- Keeps a gas path open under a lithium battery pack in a sealed casing, even if the pack swells, and stops the pack from sliding lengthwise.
- Datum: centre of the casing's pocket floor. The pocket is 208 × 62 mm with 11 mm corners.
- Gas channel in the floor: 206 × 22 mm, 2.5 mm deep, centred at y = −14. The relief valve opens into it at x = −86.
- Pack: 158 × 58 mm, 1.43 kg, from x = −99 to x = 59, stuck on top with a foam pad. It is lifted out together with this part.
- Gas must enter the channel from both ends of the pack.
- Height is scarce: 3 mm at most.
- Dry inside; no edge may cut the pack.
- Yearly need: 2.

A flat roof over the channel is enough, so this is a laser-cut plate of 5052, 1.5 mm thick. It is tumbled, so that no burr meets the pack, and then anodised.

Over the 22 mm channel, a swollen pack pressing with 0.1 MPa would cause 0.75 × 0.1 × 22² / 1.5² = 16 MPa, which the sheet carries easily.

The outline follows the pocket with 0.4 mm of play on each side. At one end a notch 18 mm wide opens the channel. Beyond the pack's other end, from x = 62, the plate is cut back to a tongue between y = 0 and 18, so the channel lies fully open there. The tongue runs on to the far wall. With the pack stuck to the plate, it holds the pack lengthwise without a bracket or screw.

CAD program (CadQuery, mm):

```python
"""Vent guard. It lies on the pocket's floor and leaves the channel open at both ends. Its tongue reaches the far wall and keeps the pack from sliding."""

import cadquery as cq

POCKET = (208, 62, 11)
CASING_VENT = (-86, -14)
CHANNEL = (206, 22, 10.5)
GUARD_T, GUARD_PLAY, GUARD_NOTCH, GUARD_TONGUE = 1.5, 0.4, 7, (0, 18)  # a plate roofs the channel, so that a swollen pack can't shut it
PACK = (158, 58, 77)
PACK_X = -20
PACK_END = PACK_X + PACK[0] / 2


def grown(outline, by):
    return outline[0] + 2 * by, outline[1] + 2 * by, outline[2] + by


length, width, radius = grown(POCKET, -GUARD_PLAY)
x, y = length / 2, width / 2
shoulder = PACK_END + 3
low, high = GUARD_TONGUE

notch = (
    cq.Workplane("XY", origin=(-POCKET[0] / 2, CASING_VENT[1], 0))
    .rect(2 * GUARD_NOTCH, CHANNEL[1] - 4)
    .extrude(GUARD_T)
    .edges("|Z")
    .fillet(3)
)

guard = (
    cq.Workplane("XY")
    .polyline([
        (-x, -y), (shoulder, -y), (shoulder, low), (x, low),
        (x, high), (shoulder, high), (shoulder, y), (-x, y),
    ])
    .close()
    .extrude(GUARD_T)
    .edges("|Z and <X")
    .fillet(radius)
    .edges("|Z")
    .edges(cq.selectors.BoxSelector((PACK_END, -POCKET[1], -1), (POCKET[0], POCKET[1], GUARD_T + 1)))
    .fillet(3)
    .cut(notch)
)

result = guard
```
